Background: this pin closes the notch that holds a net's tow rope, and slides back to free it. Distances are along its axis from the notch's middle, positive towards its driven end, with the pin shut.
- Notch: −3.5 to 3.5. The rope pulls across the pin with 150 N at most, and with 50 N while it opens.
- Far jaw: blind socket, 5.1 mm wide, 5 mm deep plus the drill's point of 1.5 mm.
- Near side: plastic bushes with 5.0 mm bores at 3.5 to 7.5 and 29 to 33; the body ends at 33.
- A slider pushes it by a 2 mm spring pin across its axis at 12.5, with up to 265 N when stalled. Stroke 11.3 mm, plus 2 mm overrun at either end.
- A bought M3 thumb nut, 5 mm long, goes on the outer end for opening by hand.
- Silty, brackish water, little grease. 200 a year.

The rope loads the pin between two supports, so it works as a short beam. From the middle of its seat in the jaw to the middle of the bush is 10.4 mm. 150 N there gives 33 MPa in a 4.92 mm pin. The socket has more play than the bushes, so until the tip touches it the pin overhangs the bush's middle by 5.5 mm and sees about 70 MPa, which is still modest for 316. That steel also stands brackish water.

The pin is turned from cold-drawn bar and the shank ground to 4.92 mm, 0.08 mm under the bushes, so that it runs with little grease.

The shank is 43 mm long. Shut, its tip reaches 3.5 mm into the jaw. Open, it stands 0.8 mm clear of the notch and still in its bush. A 0.8 mm chamfer helps it find the socket again.

The 2 mm cross hole is 19.5 mm from the tip, away from the rope's greatest bending. The section left there sees about 28 MPa at 265 N. The M3 tail begins 3 mm outside the body, so the nut stays clear even with the overrun.

CAD program (CadQuery, mm):

```python
"""Release pin. Cold-drawn bar. z runs from its tip; the slider drives it by the cross pin, and the knob sits on its tail."""

import cadquery as cq

PIN_D = 4.92
PIN_Y = (-7, 36)
CROSS_PIN = (2, 10)
KNOB, PIN_RELIEF = (8, 5), (2.3, 1.5)  # on the pin's M3 tail, to free the rope by hand
LEG_Y = (9.5, 15.5)


def turned(*points):
    """A half section (radius, z), revolved about z."""
    return cq.Workplane("XZ").polyline(points).close().revolve(360, (0, 0), (0, 1))


CROSS_PIN_Y = sum(LEG_Y) / 2
PIN_LENGTH, PIN_HOLE_Z, PIN_CHAMFERS = PIN_Y[1] - PIN_Y[0], CROSS_PIN_Y - PIN_Y[0], (0.8, 0.4)
PIN_END = PIN_LENGTH + KNOB[1]
PIN_TAIL = [(3 / 2 - PIN_CHAMFERS[1], PIN_END), (3 / 2, PIN_END - PIN_CHAMFERS[1])]

r, tip, (root, width) = PIN_D / 2, PIN_CHAMFERS[0], PIN_RELIEF
pin = turned(
    (0, 0),
    (r - tip, 0),
    (r, tip),
    (r, PIN_LENGTH),
    (root / 2, PIN_LENGTH),
    (root / 2, PIN_LENGTH + width),
    (3 / 2, PIN_LENGTH + width),
    *PIN_TAIL[::-1],
    (0, PIN_END),
)
cross_hole = cq.Workplane("XZ", origin=(0, 0, PIN_HOLE_Z)).circle(CROSS_PIN[0] / 2).extrude(PIN_D, both=True)

result = pin.cut(cross_hole)
```
